- Joins two parallel air cylinders at one end. The same piece serves both ends.
- Datum: plate centre, x across, y up. Cylinder axes at x = ±15.5 mm, y = 0.
- Each cylinder has a locating pilot, 13.92 mm in diameter and 2 mm high, and four M5 threads on a 16.5 mm square. The M5 × 14 screws have 9.2 mm spring washers, 1.3 mm thick, and need at least 6 mm of thread in the cylinder.
- A 10 mm rod passes through on either axis.
- A sheet bracket lies against the left end, 31 mm from centre, and the top edge, 15.5 mm above centre. Its M4 screws enter 5.3 mm, at y = 0 on the end and x = -15.5 mm on top.
- Load: 491 N passed from one cylinder to the other, shared by two plates.
- Cleanroom air. 800 a year.

The bracket's faces set the outline at 62 × 31 mm. I mill it from 6061 plate and anodise it. Outline, openings and screw holes come from one set-up, which keeps the two axes true to each other.

Thickness is 6 mm. Half of 491 N, acting 7.25 mm from the middle, bends the section between the screw holes: 245 × 7.25 / (20 × 6² / 6) = 15 MPa. With the washer, 6 mm also leaves 14 - 7.3 = 6.7 mm of screw in the cylinder.

The 14 mm openings locate the pilots with 0.04 mm clearance all round and let the rods through. The M5 holes are 5.5 mm, so the pilots do the locating.

The M4 edge threads are 6.6 mm deep in holes of 7.7 mm. This stops 0.8 mm short of the opening, so the holes have flat bottoms: the usual drill point, 1 mm long, would break through. The 6 mm corner chamfers still leave over 3 mm beside the nearest screw hole.

CAD program (CadQuery, mm):

```python
"""End plate."""

import cadquery as cq

PITCH = 31  # between the two cylinders
EDGE, THREAD_LEAD_IN = 0.3, 0.2  # broken edges and lead-ins; countersinks beyond a small thread's diameter
BOLT_SQUARE = 16.5
PILOT_D = 14
PLATE_W, PLATE_H, PLATE_T, PLATE_CORNER, BOLT_HOLE_D = 62, 31, 6, 6, 5.5
EDGE_THREAD, EDGE_TAP, EDGE_DRILL = 4, 6.6, 7.7  # for the bracket's screws
TAP_DRILLS = {2.5: 2.05, 3: 2.5, 4: 3.3, 5: 4.2, 8: 7, 10: 8.8}


def drilled(*steps, lead_in=0):
    """A stepped hole down from z = 0; each step is (diameter, depth)."""
    points, top = [(0, 0), *([(steps[0][0] / 2 + lead_in, 0)] if lead_in else [])], lead_in
    for diameter, depth in steps:
        points += [(diameter / 2, -top), (diameter / 2, -depth)]
        top = depth
    return cq.Workplane("XZ").polyline([*points, (0, -top)]).close().revolve(360, (0, 0), (0, 1))


edge_hole = drilled((EDGE_THREAD, EDGE_TAP), (TAP_DRILLS[EDGE_THREAD], EDGE_DRILL), lead_in=THREAD_LEAD_IN)
bolt_points = [
    (x + dx, dy)
    for x in (-PITCH / 2, PITCH / 2)
    for dx in (-BOLT_SQUARE / 2, BOLT_SQUARE / 2)
    for dy in (-BOLT_SQUARE / 2, BOLT_SQUARE / 2)
]

plate = (
    cq.Workplane("XY")
    .box(PLATE_W, PLATE_H, PLATE_T)
    .edges("|Z")
    .chamfer(PLATE_CORNER)
    .faces(">Z")
    .workplane(origin=(0, 0, 0))
    .pushPoints([(-PITCH / 2, 0), (PITCH / 2, 0)])
    .hole(PILOT_D)
    .faces("|Z")
    .edges()
    .chamfer(EDGE)
    .faces(">Z")
    .workplane(origin=(0, 0, 0))
    .pushPoints(bolt_points)
    .hole(BOLT_HOLE_D)
    .cut(edge_hole.rotate((0, 0, 0), (1, 0, 0), -90).translate((-PITCH / 2, PLATE_H / 2, 0)))
    .cut(edge_hole.rotate((0, 0, 0), (0, 1, 0), -90).translate((-PLATE_W / 2, 0, 0)))
)

result = plate
```
